The lid of a drone's spray tank closes on a raised plastic lip. A seal inside the lid has to keep 50 L of sloshing chemicals in.

- With the lid shut, the lip's top is 6 mm below the lid's inner roof.
- The lip is a rounded rectangle about 2.8 mm wide, 194.5 × 104.5 mm outside and 189 × 99 mm inside.
- A rib on the lid's roof, 181.6 × 91.6 mm outside with 23 mm corners, is there to locate the seal. The lid's side walls leave about 205 × 115 mm.
- The lid is held by one spring catch, pressed shut by hand.
- Lid and lip are moulded plastic and may warp by some tenths of a millimetre.
- It is opened many times a day and replaced by the user without glue.
- 4,000 a year, plus spares.

A hand-shut lid with one catch can't press hard, and the lip may be uneven. That calls for something soft and thick. I use closed-cell foam, which doesn't soak up the liquid.

At 9 mm thick it is squeezed to 6 mm by the lip, a third of its height. Some tenths of warp then change the squeeze only slightly. A 3 mm strip of solid rubber wouldn't even reach the lip.

The ring is 198 × 108 mm outside and 178 × 88 mm inside, so it is 10 mm wide. It has to stay on the lid's rib by its stretch, without glue. A die cuts foam this thick to about ±1 mm, so if the inside were only 0.6 mm smaller than the rib, a stretch of 0.4%, some rings would be loose and could drop out of the opened lid. I make it 3.6 mm smaller, which stretches the inner edge by about 2%. On the rib the ring grows to about 201.5 × 111.5 mm outside, which still fits between the lid's walls. The lip lands near the middle with 3 to 4 mm of foam on either side.

It is a flat shape of one thickness, so a steel-rule die cuts it from sheet in one stroke.

CAD program (CadQuery, mm):

```python
"""Lid seal. Closed-cell foam; the collar's lip presses a third of the way into it."""

import cadquery as cq

LID_L = 212
LID_W = 122
LID_R = 38
LID_SEAL = 9


def oblong(length, width, radius):
    return cq.Sketch().rect(length, width).vertices().fillet(radius).reset()


def prism(outline, z0, z1):
    """The outline at z0, drawn out to z1."""
    return cq.Workplane("XY").workplane(offset=z0).placeSketch(outline).extrude(z1 - z0)


SEAL_INSIDE = LID_L - 31, LID_W - 31, LID_R - 15
SEAL_STRETCH = 3  # both outlines are cut that much shorter and narrower, so that the ring grips the lid's rib
SEAL_OUTLINES = [oblong(length - SEAL_STRETCH, width - SEAL_STRETCH, radius - SEAL_STRETCH / 2)
                 for length, width, radius in ((LID_L - 11, LID_W - 11, LID_R - 5), SEAL_INSIDE)]

seal = prism(SEAL_OUTLINES[0], 0, LID_SEAL).cut(prism(SEAL_OUTLINES[1], -1, LID_SEAL + 1))

result = seal
```
